Please design the fork that bends at a robot's wrist and carries the tool's reducer. Datum: wrist centre, x toward the tool, y along the bend axis.

- Bend reducer: flange 221 mm on y = 92, pilot 182, 12 M8 screws on 201 mm; peak 3,060 N m.
- Opposite: an 80 × 110 × 16 bearing at y = -88 to -72, with an 80 × 100 × 7 seal inboard.
- Tool reducer: flange 183 mm on x = 201, pilot 150, whole unit reaching back to x = 180, 12 M8 screws on 167 mm.
- At x = 136, parallel to y: a bearing cartridge, 80 mm body, face at y = -58, 55 mm nose, 88 mm flange from y = -95 to -88.5, four M6 screws on 67 mm. A mitre pair meets at x = 136, y = 0.
- Three spur gears run outside y = -99, under a cover; the middle one's pin stands at x = 68, on a 12 mm spigot and an M6 screw.
- Setting gauge for the axes' zeros: reamed holes, 6 mm wide and 6 deep, in the top (+z) at x = 0, y = 79 and at x = 189, y = 0.

Between the arms turns a body 160 mm across, from y = -58 to 60, with a 112 mm neck; bend ±130°. The mitre pair needs grease. 300 a year.

Two arms, a bridge and a gear room in one piece call for a casting. Ductile iron, sand cast over two cores, gives stiff seats at 300 a year. One core forms the fork's bores, the other the room of the mitre pair.

The arms' inner faces stand at y = 63 and -62 and lean away with 1.5° of draft, clear of the body between them. The left arm has a radius of 115 mm round the 182 mm pilot, which leaves 24 mm of wall. The right arm has 72 mm round the 110 mm bearing, which leaves 17. The bridge is only 88 mm thick in the middle, so that it passes the neck at full bend.

Twelve M8 screws at 26 kN each hold 12 × 26 × 0.15 × 0.1005 = 4.7 kN m by friction, over the 3.06 peak.

The right face is milled flat at y = -96 for the gear cover and the idler's pin. A threaded port leads grease down to the mitre pair.

The model, in CadQuery:

```python
"""Swing housing."""

import math
import cadquery as cq

FLANGE_DISTANCE = 260  # wrist centre to tool face
X, Y, Z = cq.Vector(1, 0, 0), cq.Vector(0, 1, 0), cq.Vector(0, 0, 1)
PITCH = {5: 0.8, 6: 1, 8: 1.25, 10: 1.5}
STOCK = 4  # machining allowance of the castings
DRAFT = 1.5
TIGHT = 0.02  # off the housing's seat for the bearing's outer ring, for a press fit


def side(normal, x=0, y=0, z=0):
    """The plane through a point that looks along a main axis."""
    return cq.Plane((x, y, z), Y if normal.x else X, normal)


def polar(r, angle):
    return r * math.cos(math.radians(angle)), r * math.sin(math.radians(angle))


def ring(pcd, count):
    """A bolt circle; it straddles the axes."""
    return [polar(pcd / 2, 180 / count + 360 * k / count) for k in range(count)]


POINT, JIG_POINT = (math.tan(math.radians(angle)) for angle in (20, 31))  # height of a drill's point over its radius: carbide, and the twist drills of the jigs
LEAD = 0.8  # lead-in of seats


def spun(points, plane=cq.Plane.XY()):
    """Revolves a section of (d, z) corners about the plane's normal."""
    section = cq.Workplane(cq.Plane(plane.origin, plane.xDir, -plane.yDir))
    return section.polyline([(d / 2, z) for d, z in points]).close().revolve(360, (0, 0, 0), (0, 1, 0))


def seat(plane, d, height, hole, mouth=0):
    """A round machined face or bore. The plane is its floor; it starts from a cored hole, and may have a lead-in at its mouth."""
    wall = [(d, mouth - LEAD), (d + 2 * LEAD + 0.4, mouth + 0.2), (d, mouth + 0.2)] if mouth else []
    return spun([(hole, 0), (d, 0), *wall, (d, height), (hole, height)], plane)


def flat(plane, length, width, height, r):
    """A milled rectangle with round corners. The plane is its floor."""
    return cq.Workplane(plane).rect(length, width).extrude(height).edges("|Y").fillet(r)


def holes(plane, points, d, depth, kind="drill", spot=(), over=0, point=POINT):
    """Holes that are drilled, tapped, reamed, or reamed to their floor for a gauge, down from the plane; spot is (d, height) of a counterbore whose floor is the plane, over is metal that stands above the plane."""
    drill, deep = d, depth
    if kind == "tap":
        drill = round((d - PITCH[d]) * 10 + 0.01) / 10
        deep = depth + math.ceil(2.5 * PITCH[d])
    elif kind == "ream":
        drill, deep = d - 0.2, depth + 2
    head = [(0, spot[1]), (spot[0], spot[1]), (spot[0], 0), (d, 0)] if spot else [(0, over), (d, over)]
    step = [(d, -depth), (drill, -depth)] if drill < d else []
    tool = spun([*head, *step, (drill, -deep), (0, -deep - drill / 2 * point)]).val()
    return cq.Workplane(plane).pushPoints(points).eachpoint(lambda loc: tool.moved(loc), True)


def drop(plane, r0, r1, distance):
    """Two circles on the x axis and the tangents between them."""
    angle = math.degrees(math.acos((r0 - r1) / distance))
    (a, b), (c, d) = polar(r0, angle), polar(r1, angle)
    return (
        cq.Workplane(plane)
        .moveTo(a, b)
        .threePointArc((-r0, 0), (a, -b))
        .lineTo(distance + c, -d)
        .threePointArc((distance + r1, 0), (distance + c, d))
        .close()
    )


# reducers; a flange is (from, to)
J5_PILOT, J5_FLANGE_D, J5_FLANGE = 182, 221, (32, 74)
J5_CASE_POINTS, J5_CASE_SCREW = ring(201, 12), 8
J6_LENGTH, J6_PILOT, J6_FLANGE = 62, 150, (16, 41)
J6_CASE_POINTS, J6_CASE_SCREW = ring(167, 12), 8
ZERO_HOLE = (6, 6)  # d and depth


def zero_hole(plane):
    """One of a pair of reamed holes, on the two links of an axis. At the axis' zero they are parallel, and take a setting gauge with two pins."""
    return holes(plane, [(0, 0)], *ZERO_HOLE, "gauge", over=2, point=JIG_POINT)


WRIST_MODULE = 2
J5_OUTPUT = 60
TRUNNION_FACE = -58
NOSE_D, CARTRIDGE_D, CARTRIDGE_FLANGE, CARTRIDGE_POINTS = 55, 80, 88, ring(67, 4)
TRAIN_TEETH = (33, 35)  # cross shafts, idler
IDLER_AT = WRIST_MODULE * sum(TRAIN_TEETH) / 2
CROSS_AT = 2 * IDLER_AT
TOOL_FLANGE_THICKNESS = 18
J6_OUTPUT = FLANGE_DISTANCE - TOOL_FLANGE_THICKNESS
J5_SEAT, J6_SEAT, COVER_FACE, FORK_GAP = J5_OUTPUT + J5_FLANGE[0], J6_OUTPUT - J6_FLANGE[1], -96, 63
FORK_BEARING, FORK_BEARING_AT = (CARTRIDGE_D, 110, 16), -72  # 6916
FORK_SEAL = (CARTRIDGE_D, 100, 7)
GEAR_SIDE = (72, 61)  # radii of the gear side's outline
COVER_FRONT_ANGLE = 40  # the gear cover's two front screws stand between the screws of the J6 reducer's case
COVER_POINTS = [polar(64, a) for a in (90, 150, 210, 270)] + [(IDLER_AT, 58), (IDLER_AT, -58)] + [(CROSS_AT + u, v) for u, v in (polar(53, a) for a in (90, COVER_FRONT_ANGLE, -COVER_FRONT_ANGLE, -90))]
IDLER_SPIGOT = 12
SWING_PORT = side(Y, CROSS_AT, J5_SEAT + 3)  # grease in, to the mitre pair
SWING_WORK = [
    seat(side(Y, y=J5_SEAT), J5_FLANGE_D + 13, 8, J5_PILOT - 14),
    seat(side(Y, y=FORK_GAP - 4), J5_PILOT, 34, J5_PILOT - 14, J5_SEAT - FORK_GAP + 4),
    holes(side(Y, y=J5_SEAT), J5_CASE_POINTS, J5_CASE_SCREW, 19, "tap"),
    holes(SWING_PORT, [(0, 0)], 10, 12, "tap", spot=(20, 3)),
    holes(SWING_PORT, [(0, 0)], 6, 41),
    flat(side(-Y, 62, COVER_FACE), 330, 190, 8, 25),
    seat(side(-Y, y=FORK_BEARING_AT), FORK_BEARING[1] - TIGHT, 25, 80, FORK_BEARING_AT - COVER_FACE),
    seat(side(-Y, y=FORK_BEARING_AT + FORK_SEAL[2] + 1), FORK_SEAL[1], 9, 80),
    seat(side(-Y, CROSS_AT, -87), CARTRIDGE_FLANGE + 1, 10, 64),
    seat(side(-Y, CROSS_AT, TRUNNION_FACE), CARTRIDGE_D + 1, 30, 40),
    seat(side(-Y, CROSS_AT, -30), NOSE_D, 29, 40, -30 - TRUNNION_FACE),
    holes(side(-Y, CROSS_AT, TRUNNION_FACE), CARTRIDGE_POINTS, 6, 12, "tap"),
    holes(side(-Y, IDLER_AT, COVER_FACE), [(0, 0)], IDLER_SPIGOT, 6, "ream"),
    holes(side(-Y, IDLER_AT, COVER_FACE + 8), [(0, 0)], 6, 16, "tap"),
    holes(side(-Y, y=COVER_FACE), COVER_POINTS, 5, 12, "tap"),
    seat(side(X, J6_SEAT), 230, 8, J6_PILOT - 14),
    seat(side(X, J6_OUTPUT - J6_LENGTH - 1), J6_PILOT, 23, 56, J6_LENGTH + 1 - J6_FLANGE[1]),
    holes(side(X, J6_SEAT), J6_CASE_POINTS, J6_CASE_SCREW, 17, "tap"),
]
SWING_ZEROS = [zero_hole(side(Z, 0, 79, 115)), zero_hole(side(Z, J6_SEAT - 12, 0, 93))]


def fork_arm(r0, r1, inner, outer):
    """One arm of the fork, thickest at the parting, with draft on its inner and outer faces."""
    way, fall = math.copysign(1, outer), 120 * math.tan(math.radians(DRAFT))
    drafted = (
        cq.Workplane(side(X))
        .polyline([(inner, 0), (inner + way * fall, 120), (outer - way * fall, 120), (outer, 0), (outer - way * fall, -120), (inner + way * fall, -120)])
        .close()
        .extrude(300, both=True)
    )
    return drop(side(Y), r0, r1, CROSS_AT).extrude(outer).intersect(drafted)


def swing_outside():
    return (
        fork_arm(115, 58, FORK_GAP, J5_SEAT + 5)
        .union(fork_arm(*GEAR_SIDE, 1 - FORK_GAP, COVER_FACE - 5))
        .union(spun([(0, -70), (100, -70), (88, -50), (88, 50), (100, 70), (0, 70)], side(Y, CROSS_AT)))
        .union(spun([(0, CROSS_AT), (84, CROSS_AT), (110, CROSS_AT + 18), (186, J6_SEAT - 27), (188, J6_SEAT + 3), (0, J6_SEAT + 6)], side(X)))
    )


def swing_rooms():
    """The bores of the fork, and the room of the mitre pair."""
    floor = J6_OUTPUT - J6_LENGTH + STOCK - 1
    fork = spun([(0, COVER_FACE - 6), (92, COVER_FACE - 6), (92, 0), (J5_PILOT - 7, FORK_GAP - 6), (J5_PILOT - 7, J5_SEAT + 6), (0, J5_SEAT + 6)], side(Y))
    room = spun([(0, CROSS_AT - 20), (44, CROSS_AT - 20), (62, CROSS_AT - 8), (62, floor), (J6_PILOT - 7, floor), (J6_PILOT - 7, J6_SEAT + 7), (0, J6_SEAT + 7)], side(X)).union(
        spun([(0, COVER_FACE - 6), (72, COVER_FACE - 6), (72, TRUNNION_FACE - STOCK), (NOSE_D - 7, TRUNNION_FACE - STOCK), (NOSE_D - 7, -36), (60, -34), (60, 4), (52, 56), (0, 56)], side(Y, CROSS_AT))
    )
    return fork, room


swing = swing_outside()
for tool in [*swing_rooms(), *SWING_WORK, *SWING_ZEROS]:
    swing = swing.cut(tool)

result = swing
```
